Inside an arched transformer shell, two rails carry the core and coils, an estimated 2.4 t, which roll in on four flanged wheels; five cross supports under the rails hold them up and at the right gauge. With the rails' underside and the shell's centre plane as datum, each rail is 80 mm wide and 20 mm thick with its inner edge 138 mm out, and the floor's inner face is an arc of 500 mm radius about an axis 449 mm up. The core's lower yoke passes between the rails, 70 mm wide at 27 mm below datum, 118 mm wide at 17 mm below, 162 mm wide at 2 mm below and 218 mm wide above datum, while the wheel flanges run just inside the rails, down to 14 mm above datum. The shell is filled for a water test and must drain afterwards; make 1,000 supports a year.

One piece of 20 mm S355 plate, cut to outline, spans under both rails, so their height and gauge come from a single cut and not from setting up in the shell.

- **Lower edge:** it follows the floor's 500 mm radius and can be welded all along, but for the drain notch.
- **Gauge:** two lugs, 8 mm high, fill the space up to the rails' inner edges, 276 mm apart. The wheel flanges pass 6 mm above them.
- **Dip:** the middle 250 mm is cut down to a band 16 mm deep along the floor. The yoke's lowest corners clear it by nearly 7 mm; a straight bar at rail height would block the core.
- **Bearing:** each rail rests on 66 mm of edge. A wheel brings 2,400 x 9.81 / 4 = 5.9 kN, which is 4.5 MPa on 66 x 20 mm.
- **Drain:** a half-round notch of 6 mm radius at the lowest point lets test water run past. Without it, each support would dam the floor.

CAD program (build123d, mm):

```python
"""Rail seat."""

from build123d import *

AXIS_Z = 720  # middle of the shell above the ground
ARC_OFFSET = 104  # centres of the roof and floor arcs, from the middle
ARCH_R, ARCH_T = 508, 8
FLANGE_R = 564
FLANGE_W = 80
FRAME_T = 20
WINDOW_H = 680
CORE_STEPS = [(240, 70), (220, 118), (190, 162), (150, 200), (120, 218)]  # sheet width, stack depth
CORE_W = CORE_STEPS[0][0]
YOKE_Z = (WINDOW_H + CORE_W) / 2
CLAMP_H = 140
CLAMP_FOOT, CLAMP_UNDER = (AXIS_Z + z - CLAMP_H / 2 for z in (-YOKE_Z, YOKE_Z))
FOOT_GAP = 3
RAIL_W = 80
RAIL_T = 20
RAIL_Y = 138
RAIL_TOP = CLAMP_FOOT - FOOT_GAP
SEAT_HALF = 204
SEAT_GAP = 250
SEAT_LUG = 8
LIMBER_R = 6


def drill(plane, spots, d, depth=None):
    """Holes in the piece being built, through or to a depth under the plane."""
    with Locations(*[plane.location * Pos(u, v) for u, v in spots]):
        if depth:
            Cylinder(d / 2, depth, align=(Align.CENTER, Align.CENTER, Align.MAX), mode=Mode.SUBTRACT)
        else:
            Hole(d / 2)


ARCH_IN = ARCH_R - ARCH_T

# A cross frame that carries both rails, sets their gauge by two lugs and dips under the lower yoke; the notch lets the test water out
centre = AXIS_Z - ARC_OFFSET - RAIL_TOP + RAIL_T
with BuildPart() as part:
    with BuildSketch(Plane.YZ):
        Rectangle(2 * SEAT_HALF, RAIL_W, align=(Align.CENTER, Align.MAX))
        Rectangle(2 * RAIL_Y, 2 * SEAT_LUG)
        with Locations((0, centre)):
            Circle(ARCH_IN, mode=Mode.INTERSECT)
    extrude(amount=FRAME_T / 2, both=True)
    with BuildSketch(Plane.YZ):
        Rectangle(SEAT_GAP, 2 * RAIL_W)
        with Locations((0, centre)):
            Circle(FLANGE_R - FLANGE_W, mode=Mode.INTERSECT)
    extrude(amount=FRAME_T, both=True, mode=Mode.SUBTRACT)
    drill(Plane.YZ, [(0, centre - ARCH_IN)], 2 * LIMBER_R)

result = part.part
```
